Inside a toy dart launcher, a small gear train runs on one side of a flat deck. This cover closes it, carries the far ends of its shafts and keeps its grease in. Heights are measured from the deck; the datum in plan is the output shaft.

- Output shaft: Ø2, turning, and passing out through the cover.
- Idler pin: Ø2, fixed, at (−9.5, 8.1), ending 15 mm from the deck.
- Motor pinion: at (−19, 0), under 7 mm across.
- Wheels on the shaft and the idler: Ø20.6, filling the height from 0.4 to 13.6 mm. The last pinion on the idler ends at 13.8 mm.
- Peak output torque 0.155 N m at a 10 mm pitch radius.
- Deck screw points at (8.5, ±14.7).
- A 5 × 5 × 3 mm switch sits outside the cover, its face 5.2 mm from the shaft in the direction −60°, its near side 17 mm from the deck.
- The launcher's shell leaves a radius of 26 mm.

Yearly need: 100,000.

Three overlapping round cups follow the gears: two of 10.7 mm radius for the wheels, which leaves 0.4 mm round their tips, and one of 4.2 mm for the pinion. With 1.6 mm walls the cover reaches about 25 mm from the shaft and fits the shell. The cups are 14 mm deep, so the last wheel clears the floor by 0.4 mm and the idler's last pinion by 0.2 mm.

It is moulded in ABS and drawn straight off its core, with 1° of draft on the cups.

The tooth force is only 0.155 / 0.010 = 15.5 N, so the shaft can run in the plastic. A Ø5 boss lengthens its Ø2.1 bore to 3 mm. The idler pin ends in a blind seat, 1 mm deep, under a second boss. A pad level with the bosses gives the switch a flat face to be cemented to, at the right height.

Two lugs, 2 mm thick with Ø2.9 holes, reach out to the deck's screw points.

The part in CadQuery (millimetres):

```python
"""Launcher gear cap. The deck's face is at z = 56, and heights from the deck run toward lower z."""

import math
import cadquery as cq

WALL = 2
SLIGHT = 0.6  # draft of the bosses and the switch's pad
CLEAR_D = 2.9
MODULE = 0.5
PINION_TEETH = 10
WHEEL_TEETH = 40
WHEEL_WIDE = 3
GEAR_GAP = 0.4
LEVEL = WHEEL_WIDE + GEAR_GAP  # from one wheel to the next
CENTRES = MODULE * (PINION_TEETH + WHEEL_TEETH) / 2
PIN_D = 2
GEAR_BORE = 2.1
CASE_WALL = 1.6
GEAR_ROOM = 10.7
DECK_Y = 58
BLOCK_SCREW_R = 17
LAUNCHER_MOTOR_X = -19
INDEX_SWITCH = (5, 5, 3)
INDEX_R = 5.2
INDEX_ANGLE = -60


def tan(angle):
    return math.tan(math.radians(angle))


def post(at, d, z0, z1, draft=SLIGHT):
    """A round boss or hole, d across at z0: it widens toward z1 by the draft."""
    height = z1 - z0
    return cq.Workplane(obj=cq.Solid.makeCone(d / 2, d / 2 + height * tan(draft), height, cq.Vector(*at, z0)))


IDLER = (LAUNCHER_MOTOR_X / 2, math.sqrt(CENTRES**2 - (LAUNCHER_MOTOR_X / 2) ** 2))
FIRST_WHEEL_Y = DECK_Y - WALL - GEAR_GAP
CAP_FLOOR = FIRST_WHEEL_Y - 4 * LEVEL
CAP_BACK = CAP_FLOOR - CASE_WALL - 1.4

top = DECK_Y - WALL
rooms = (((0, 0), GEAR_ROOM), (IDLER, GEAR_ROOM), ((LAUNCHER_MOTOR_X, 0), 4.2))

# screw ears
cap = (
    cq.Workplane("XY", origin=(0, 0, top))
    .polarArray(BLOCK_SCREW_R * 0.8, -60, 120, 2)
    .slot2D(BLOCK_SCREW_R * 0.4 + 7, 7)
    .extrude(-WALL)
)
for at, r in rooms:
    cap = cap.union(post(at, 2 * (r + CASE_WALL), CAP_FLOOR - CASE_WALL, top, 1))
for at, r in rooms:
    cap = cap.cut(post(at, 2 * r, CAP_FLOOR, top, 1))
for at in ((0, 0), IDLER):
    cap = cap.union(post(at, 5, CAP_BACK, CAP_FLOOR - CASE_WALL))

# pad for the index switch
pad_height = CAP_FLOOR - CASE_WALL - CAP_BACK
grow = pad_height * tan(SLIGHT)
pad = (
    cq.Workplane("XY", origin=(INDEX_R + INDEX_SWITCH[0] / 2, 0, CAP_BACK))
    .rect(INDEX_SWITCH[0], 4)
    .workplane(offset=pad_height)
    .rect(INDEX_SWITCH[0] + 2 * grow, 4 + 2 * grow)
    .loft(ruled=True)
    .rotate((0, 0, 0), (0, 0, 1), INDEX_ANGLE)
)
cap = cap.union(pad)

# gear bore, idler pin and screw holes
bore = cq.Workplane("XY", origin=(0, 0, CAP_BACK)).circle(GEAR_BORE / 2).extrude(CAP_FLOOR - CAP_BACK)
pin = cq.Workplane("XY", origin=(*IDLER, CAP_FLOOR - 1)).circle((PIN_D + 0.04) / 2).extrude(1)
screws = (
    cq.Workplane("XY", origin=(0, 0, top))
    .polarArray(BLOCK_SCREW_R, -60, 120, 2)
    .circle(CLEAR_D / 2)
    .extrude(-WALL)
)
cap = cap.cut(bore).cut(pin).cut(screws)

result = cap
```
